This double gear takes the first reduction after the motor in a robot vacuum's side brush drive. One goes into each of 200,000 robots a year.

Heights are from the floor. The motor's acetal pinion has 13 teeth, module 0.5, 20° and shift +0.3; it stands 14.5 mm away, between 27.8 and 32.0. The reduction is 45:13. The next gear is also acetal, with 45 teeth and shift −0.3. It lies 14.5 mm away on the other side, between 25.4 and 28.4.

Your gear turns on a fixed 2 mm steel pin at 1,800 rpm. Its room is from 25.25, where a post 4.4 mm across supports it, to the lid at 32.2. The wall round it is 12.3 mm from the axis. With the brush jammed, the torque here is 10 mN m. The air may be damp.

Because both mating gears are acetal, this one is nylon. Nylon swells in damp air, so the bore is 2.12 mm on a 2 mm pin.

The teeth follow from the ratio: a wheel with 45 and a pinion with 13, the latter shifted by 0.3 against undercut. The pinion fills 25.4 to 28.8 and covers the whole face of the next gear. The wheel lies above it, 3 mm wide, and passes over that gear with 0.4 mm of air. Its tip radius of 11.6 mm leaves 0.7 mm to the wall.

Loads are small. A jam puts 10/3.25 = 3.1 N on the pinion's teeth, so moulding decides the section. A recess of 1.2 mm in the wheel's face leaves a web of 1.8 mm beside a rim of 1.7 mm, and the pinion's wall is 1.7 mm too. With walls this even, the injection moulded gear shrinks evenly.

CAD program (CadQuery, mm):

```python
"""First side gear, in nylon, which swells. z = 0 is the pinion's lower end, 25.4 above the floor; the wheel is on top."""

import math
import cadquery as cq

SIDE_STAGE = (0.5, 13, 45)
SHIFT = 0.3
BACKLASH = 0.14
GEAR_PIN = 2


def teeth(module, count, shift, z=0):
    """Involute teeth at 20 degrees, with a tooth on +x."""
    angle, pitch = math.radians(20), module * count / 2
    base, root, tip = pitch * math.cos(angle), pitch - module * (1.25 - shift), pitch + module * (0.95 + shift)

    def involute(r):
        pressure = math.acos(min(base / r, 1))
        return math.tan(pressure) - pressure

    def half(r):
        return (math.pi / 2 + 2 * shift * math.tan(angle) - BACKLASH / 2) / count + involute(pitch) - involute(r)

    def at(k, r, side):
        a = k * math.tau / count + side * half(r)
        return r * math.cos(a), r * math.sin(a)

    middle = (base + tip) / 2
    outline = cq.Workplane("XY", origin=(0, 0, z)).moveTo(*at(0, root, -1))
    for k in range(count):
        if k:
            outline = outline.lineTo(*at(k, root, -1))
        outline = (
            outline.lineTo(*at(k, base, -1))
            .threePointArc(at(k, middle, -1), at(k, tip, -1))
            .lineTo(*at(k, tip, 1))
            .threePointArc(at(k, middle, 1), at(k, base, 1))
            .lineTo(*at(k, root, 1))
        )
    return outline.close()


SIDE_LAYERS = (22, 25.4, 28.8)
SIDE_FACE = 3
WEB = 1.8
HUB = 5.6
play = 0.12

module, pinion_count, gear_count = SIDE_STAGE
step = SIDE_LAYERS[1] - SIDE_LAYERS[0]

pinion = teeth(module, pinion_count, SHIFT).extrude(step)
gear = teeth(module, gear_count, -SHIFT, step).extrude(SIDE_FACE)

# Thins the wheel between its hub and its rim.
web = (
    cq.Workplane("XY", origin=(0, 0, step + WEB))
    .circle((module * (gear_count - 3.1) - 3.4) / 2)
    .circle(HUB / 2)
    .extrude(SIDE_FACE - WEB)
)
bore = cq.Workplane("XY").circle((GEAR_PIN + play) / 2).extrude(step + SIDE_FACE)

result = pinion.union(gear).cut(web).cut(bore)
```
